A balancing robot measures its tilt with a small inertial sensor, which reads best on the axle line, where pitching adds no acceleration of its own. The part that holds it hangs under the frame's deck: in mm from the middle of the axle, with x along it, y to the rear and z up, the deck's underside is at z = 18.5 with M3 threads at (±34.5, −9), the frame's sides close the space at x = ±40, and the 25 × 16 mm sensor board seats face down at z = 3, centred on the axle, with two M2.5 screws at (−10, ±5). The board weighs 1.5 g, so steadiness matters more than strength, and 20 a year are needed for indoor use.

With two threads 69 mm apart and the sensor midway, the part is a beam. It is 7 mm deep, from z = 4 to 11, for steadiness, and widens toward the middle to cover the board's screws.

A foot at each end rises to the deck and leaves 7.5 mm free above the beam between them. The fixing screws go in from below through deep 6.2 mm counterbores, with 4 mm of material under their heads, so an M3 × 8 has 4 mm of thread in the deck. The ends are 9.2 mm wide, which leaves 1.5 mm round the counterbores, and they stop 0.9 mm short of the frame's sides.

Two pads stand 1 mm below the beam and set the board at z = 3. That brings the sensor chip to within 2 mm of the axle line. Inserts in the pads take the M2.5 screws.

PETG filament printing suits it, flat with the feet upward and 1 mm of support under the beam, round the pads. The seats of the fixing screws' heads face down too, 10.5 mm up the counterbores, so both counterbores are filled with support, which a pin through the 3.4 mm hole pushes out.

The part in CadQuery (millimetres):

```python
"""Sensor bridge."""

import cadquery as cq

M3_CLEAR = 3.4
M3_SINK = 6.2
M25_INSERT = 3.5
DECK_BOTTOM = 18.5
BRIDGE_X, BRIDGE_Y, BRIDGE_BOTTOM, BRIDGE_TOP, BRIDGE_SEAT = 34.5, -9, 4, 11, 14.5
IMU_HOLES = (20, 10)
IMU_Z = 3
SIDES = (1, -1)

BRIDGE_HOLES = [(s * BRIDGE_X, BRIDGE_Y) for s in SIDES]
IMU_SCREWS = [(-IMU_HOLES[0] / 2, s * IMU_HOLES[1] / 2) for s in SIDES]

plate = (
    cq.Workplane("XY", origin=(0, 0, BRIDGE_BOTTOM))
    .polyline([(-BRIDGE_X, BRIDGE_Y), (BRIDGE_X, BRIDGE_Y), (12, 5), (-12, 5)])
    .close()
    .offset2D(4.6, "arc")
    .extrude(BRIDGE_TOP - BRIDGE_BOTTOM)
)
posts = (
    cq.Workplane("XY", origin=(0, 0, BRIDGE_TOP))
    .pushPoints([(x * (1 - 1.5 / BRIDGE_X), y) for x, y in BRIDGE_HOLES])
    .slot2D(3 + 9.2, 9.2)
    .extrude(DECK_BOTTOM - BRIDGE_TOP)
)
pads = (
    cq.Workplane("XY", origin=(0, 0, IMU_Z))
    .pushPoints(IMU_SCREWS)
    .circle(3.4)
    .extrude(BRIDGE_BOTTOM - IMU_Z)
)

# An M3 clearance hole through each post, and the head's counterbore from below
clearance = cq.Workplane("XY").pushPoints(BRIDGE_HOLES).circle(M3_CLEAR / 2).extrude(DECK_BOTTOM)
sinks = cq.Workplane("XY").pushPoints(BRIDGE_HOLES).circle(M3_SINK / 2).extrude(BRIDGE_SEAT)
inserts = cq.Workplane("XY").rarray(*IMU_HOLES, 2, 2).circle(M25_INSERT / 2).extrude(BRIDGE_TOP)

bridge = plate.union(posts).union(pads).cut(clearance).cut(sinks).cut(inserts)

result = bridge
```
